- Keep dust and chips from users' parts out of a spindle's bearings, without touching the spindle: drag would disturb its direct drive.
- Datum: the spindle's axis; x = 0 on the floor of a round recess in the aluminium housing, positive outward.
- Recess: 98 mm diameter, 5 mm deep. The bearings lie behind its floor.
- Spindle flange: 88 mm diameter, from x = 1 to x = 8. It is fitted after this part, from outside.
- The spindle turns endlessly at up to 180°/s. The housing itself tilts from 30° below level to 20° past upright, so the part must hold in every position.
- No load beyond its own weight.
- Clean, dry laboratory, 10 to 35 °C; 40 instruments a year, one each.

A rubbing seal is ruled out, so a narrow gap has to do the work. The ring fills the recess around the flange and leaves 0.3 mm all round: its bore is 88.6 mm. The two overlap by 3 mm. Dust that gets through must then turn inward behind the flange before it reaches the bearings.

It is turned from aluminium 6061 and pressed in, which needs no screws in a wall under 5 mm thick. The outside is 98.08 mm for a 98 mm recess. Even in a rigid housing the bore closes by only about 0.082 mm, which stresses it to 69,000 x 0.082/88.6 = 64 MPa and leaves about 0.26 mm of gap. Housing and ring are both aluminium, so the press holds from 10 to 35 °C.

The ring is 4 mm long and ends 1 mm below the housing's face. Its outer edges have 0.5 mm chamfers, which lead it into the recess.

The part in FreeCAD (millimetres):

```python
"""Labyrinth ring.

z is the brief's x: z = 0 lies on the recess's floor, positive outward.
BEAM_X (the housing's rear and front faces) and A_RECESS_X (the recess's floor) are counted from the axis about which the housing tilts.
"""

import FreeCAD as App
import Part
from FreeCAD import Vector

FAR = 400  # a cut that runs right through
EDGE = 0.5  # broken edge and lead-in
BEAM_X = (-188, -140)
A_RECESS_D = 98
A_RECESS_X = -145
A_FLANGE_D = 88

ring = Part.makeCylinder((A_RECESS_D + 0.08) / 2, BEAM_X[1] - A_RECESS_X - 1)
ring = ring.makeChamfer(EDGE, [e for e in ring.Edges if isinstance(e.Curve, Part.Circle)])
bore = Part.makeCylinder((A_FLANGE_D + 0.6) / 2, 2 * FAR, Vector(0, 0, -FAR))

result = ring.cut(bore)
Part.show(result)
```
